The tilting launcher of our ball-throwing robot needs a backbone: from the cradle at its pivot, straight back to the block that carries the rail. One per robot, 2,000 a year.

Datum: the rear face of the cradle's web. The web is 1.5 mm thick and has two 4.2 mm slots, whose round lower ends stand level, 16 mm apart. M4 x 12 screws come through these ends from the front, and the part butts against it. The rail's block stands on the part's top face, 4 mm above the line of those screws. Two M4 screws hold the block from below, 68 mm behind the datum and 16 mm apart; they are 14 mm long and may enter the block by 6 to 7 mm.

If the launcher jams while its elevating drive pushes, the joint at the cradle sees 2.1 N m of bending in the vertical plane. Pupils attach other parts to it on an 8 mm grid.

The screws at the cradle run lengthwise into the end of the part. An extruded section can bring its own screw holes: two 3.3 mm ports, 16 mm apart, need only an M4 tap.

The section is 24 x 8 mm in 6063-T6, hollow in the middle and sawn to 72 mm. The height of 8 mm puts the top face 4 mm above the ports and leaves 6 mm of the 14 mm screws for the block.

Seven rows of 4.2 mm holes follow the grid, the last at 68 mm. The first two rows are left out. The first hole then starts 17.9 mm from the end, clear of 13 mm of thread.

At 2.1 N m the beam tips on its edge, 4 mm from the screws: 2,100 / (2 x 4) = 260 N each. Bending at a hole row is about 15 MPa.

The model, in CadQuery:

```python
"""Spine beam."""

import cadquery as cq

GRID = 8
HOLE = 4.2  # for M4
M4 = 4
M4_CORE = 3.3
RAIL_W, RAIL_T = 24, 8
RAIL_VOID_W, RAIL_VOID_T, RAIL_VOID_R = 6.2, 5, 1
RAIL_POCKET_X, RAIL_POCKET_W, RAIL_POCKET_R, RAIL_SLIT = 4.75, 1.3, 0.4, 1.6
SPINE_ROWS, SPINE_BLANK_ROWS, SPINE_THREAD = 9, 2, 13


def rounded_bar(width, thickness, radius, length):
    """A bar from y = 0 to the rear, with rounded long edges."""
    return (
        cq.Workplane("XZ")
        .rect(width, thickness)
        .extrude(-length)
        .edges("|Y")
        .fillet(radius)
    )


def rail(length):
    """The hollow 8 x 24 extrusion, with two screw ports that open into narrow pockets."""
    ports = cq.Workplane("XZ").pushPoints([(-GRID, 0), (GRID, 0)]).circle(M4_CORE / 2).extrude(-length)
    pocket = rounded_bar(RAIL_POCKET_W, RAIL_VOID_T, RAIL_POCKET_R, length)
    slit_x = (GRID + RAIL_POCKET_X) / 2
    slits = (
        cq.Workplane("XZ")
        .pushPoints([(-slit_x, 0), (slit_x, 0)])
        .rect(GRID - RAIL_POCKET_X, RAIL_SLIT)
        .extrude(-length)
    )
    return (
        rounded_bar(RAIL_W, RAIL_T, 0.5, length)
        .cut(rounded_bar(RAIL_VOID_W, RAIL_VOID_T, RAIL_VOID_R, length))
        .cut(ports)
        .cut(pocket.translate((-RAIL_POCKET_X, 0, 0)))
        .cut(pocket.translate((RAIL_POCKET_X, 0, 0)))
        .cut(slits)
    )


def rail_holes(rows, skip=0):
    return [(x, (k + 0.5) * GRID) for k in range(skip, rows) for x in (-GRID, GRID)]


def hollow_beam(rows, skip=0):
    """A length of the extrusion, from y = 0 to the rear, with two rows of holes."""
    holes = (
        cq.Workplane("XY")
        .pushPoints(rail_holes(rows, skip))
        .circle(HOLE / 2)
        .extrude(RAIL_T, both=True)
    )
    return rail(rows * GRID).cut(holes)


threads = (
    cq.Workplane("XZ")
    .pushPoints([(-GRID, 0), (GRID, 0)])
    .circle(M4 / 2)  # ports tapped M4
    .extrude(-SPINE_THREAD)
)

result = hollow_beam(SPINE_ROWS, SPINE_BLANK_ROWS).cut(threads)
```
